- Carries and drives one 194 mm wheel of an attachment that raises a sewer crawler.
- Distances run outward from the inner bearing's inner face:
  - bearing 12 x 21 x 5 mm, from 0 to 5 mm;
  - gear, bore 12 mm with a slot for a 4 mm key, from 5 to 13.3 mm;
  - bearing 12 x 24 x 6 mm, from 14.1 to 20.1 mm;
  - pressure seal for a 12 mm shaft, from 20.1 to 26.1 mm;
  - wheel hub from 27.3 to 39.3 mm, blind bore 12 mm with a slot for a 4 mm key and a central hole for an M5 screw.
- The tyre's middle is at 45.3 mm.
- Wheel load 300 N with shocks; torque up to 11.4 N m if the wheel jams.
- Sewage and grit outside the seal, grease inside. The wheel comes off by hand.
- 160 a year.

The wheel overhangs, so the outer bearing's seat is the critical place. The tyre's middle lies 28.2 mm beyond it: 300 N gives 8.5 N m and 50 MPa in the 12 mm section. A jammed wheel adds 11.4 N m/339 mm³ = 34 MPa of torsion.

The seal decides the material. Grit would score a soft shaft, so it is turned from 420 stainless, and the track under the lip is hardened and ground.

A collar of 14.6 mm between the gear and the outer bearing locates both, with 0.1 mm of play. The gear and the inner bearing go on from one end and the outer bearing from the other, so no clips are needed.

Bearing and gear seats are 12.01 mm for a light press. Past the seal the shaft drops to 11.98 mm, so the wheel slides off by hand. Its end bears on the floor of the hub, and an M5 thread takes the one screw that holds the wheel. Two milled seats take the keys.

The part in build123d (millimetres):

```python
"""Wheel shaft, built with z outward: the inner bearing's inner face, the brief's datum, lies at z = 54.7."""

from math import acos, atan2, cos, dist, pi, sin
from build123d import *

PRESS = 0.02
SLIP = 0.02
END_PLAY = 0.1
PITCH = {2: 0.4, 2.5: 0.45, 3: 0.5, 4: 0.7, 5: 0.8, 6: 1, 8: 1.25}
BEARINGS = {"Thrust": (8, 22, 11), "6701": (12, 18, 4), "6707": (35, 44, 5), "6800": (10, 19, 5), "6801": (12, 21, 5), "6901": (12, 24, 6), "6804": (20, 32, 7), "6805": (25, 37, 7)}
GEAR_B = 7
GEAR_HUB = 1.3
AXLE_D = 12
COLLAR_D = 14.6
KEY_W = 4
KEY_SINK = 2.5
SEAT_D, STUB_D = AXLE_D + PRESS / 2, AXLE_D - SLIP  # k6 under bearings and gears, g6 under the wheels
GEAR_KEY_L = 8
WHEEL_KEY_L = 10
BIG_WHEEL = dict(d=194, w=50, flange=110, seat=96, rim_w=44, x=100, valve=350)  # a 200 x 50 tyre, as inflated
INNER_WEB = 6
HUB_L = 12
WHEEL_SCREW = 5
WHEEL_THREAD_L = 11
DROP_GEAR_X = 61
CASE_MOUTH = 68
DOWN = (Align.CENTER, Align.CENTER, Align.MAX)


def top(z):
    """A face that looks up; its points are (x, y)."""
    return Plane.XY.offset(z)


def side(x):
    """A face that looks toward +x; its points are (y, z)."""
    return Plane.YZ.offset(x)


def mouths(plane, points, back):
    return [plane.location * Pos(*p) * Rot(180 * back, 0, 0) for p in points]


def drill(plane, points, d, depth, back=False, lead_in=0):
    """Holes into the face (back: into a face that looks the other way)."""
    with Locations(*mouths(plane, points, back)):
        Cylinder(d / 2, depth, align=DOWN, mode=Mode.SUBTRACT)
        if lead_in:
            Cone(d / 2, d / 2 + lead_in, lead_in, align=DOWN, mode=Mode.SUBTRACT)


def tap(plane, points, m, depth, back=False, pitch=None, spare=2.5):
    """Blind threads, drilled so many pitches deeper."""
    pitch = pitch or PITCH[m]
    drill(plane, points, m, depth, back)
    drill(plane, points, m - pitch, depth + spare * pitch, back)


def cut(plane, sketch, depth):
    """A pocket of that outline; a negative depth goes the way the face looks."""
    extrude(plane * sketch, amount=depth, dir=-plane.z_dir, mode=Mode.SUBTRACT)


def outline(points):
    """A polygon; a third number rounds that corner."""
    with BuildSketch() as s:
        Polygon(*[p[:2] for p in points], align=None)
        for x, y, r in (p for p in points if len(p) == 3):
            fillet(s.vertices().sort_by_distance((x, y, 0))[0], r)
    return s.sketch


def turn(profile, mode=Mode.ADD):
    """Revolves (diameter, z) points about z; a third number rounds that corner."""
    revolve(Plane.XZ * outline([(p[0] / 2, *p[1:]) for p in profile]), axis=Axis.Z, mode=mode)


def hull(*circles):
    """The outline round circles (x, y, radius), listed anticlockwise."""
    pairs = list(zip(circles, circles[1:] + circles[:1]))
    normals = [atan2(b[1] - a[1], b[0] - a[0]) - acos((a[2] - b[2]) / dist(a[:2], b[:2])) for a, b in pairs]
    on = lambda c, angle: (c[0] + c[2] * cos(angle), c[1] + c[2] * sin(angle))
    with BuildSketch() as s:
        with BuildLine():
            for k, (a, b) in enumerate(pairs):
                start, end = normals[k - 1], normals[k]
                ThreePointArc(on(a, start), on(a, start + (end - start) % (2 * pi) / 2), on(a, end))
                Line(on(a, end), on(b, end))
        make_face()
    return s.sketch


def key_seat(z, length, shaft=AXLE_D, width=KEY_W, sink=KEY_SINK):
    """A round-ended P9 seat on the +x side of a shaft."""
    ends = (length - width) / 2
    cut(side(shaft / 2 + 1), hull((0, z - ends, (width - PRESS) / 2), (0, z + ends, (width - PRESS) / 2)), sink + 1)


def gear_collar(start, bearing, stock=0):
    """Behind the gear, the collar that bears on the outer bearing."""
    return [(SEAT_D, start), (COLLAR_D, start), (COLLAR_D, bearing - END_PLAY), (SEAT_D + 2 * stock, bearing - END_PLAY)]


def stub_axle(gear, bearing, end, stock):
    """Inner bearing, keyed gear, outer bearing, seal and wheel. The seal's track is hardened; stock is what is left to grind there and on the outer bearing's seat, and 0 gives the finished shaft."""
    start, track_end = gear - BEARINGS["6801"][2], end - HUB_L - 1
    with BuildPart() as p:
        stub = [(SEAT_D + 2 * stock, track_end), (STUB_D, track_end + 0.5), (STUB_D, end - 0.8), (AXLE_D - 1, end), (0, end)]
        turn([(0, start), (AXLE_D - 1, start), (SEAT_D, start + 0.5), *gear_collar(gear + GEAR_HUB + GEAR_B, bearing, stock), *stub])
        tap(top(end), [(0, 0)], WHEEL_SCREW, WHEEL_THREAD_L)
        key_seat(gear + END_PLAY + GEAR_KEY_L / 2, GEAR_KEY_L)
        key_seat(end - HUB_L / 2, WHEEL_KEY_L)
    return p.part


WHEEL_SHAFT = (DROP_GEAR_X - GEAR_HUB, CASE_MOUTH + 0.8, BIG_WHEEL["x"] - INNER_WEB)

result = stub_axle(*WHEEL_SHAFT, 0)
```
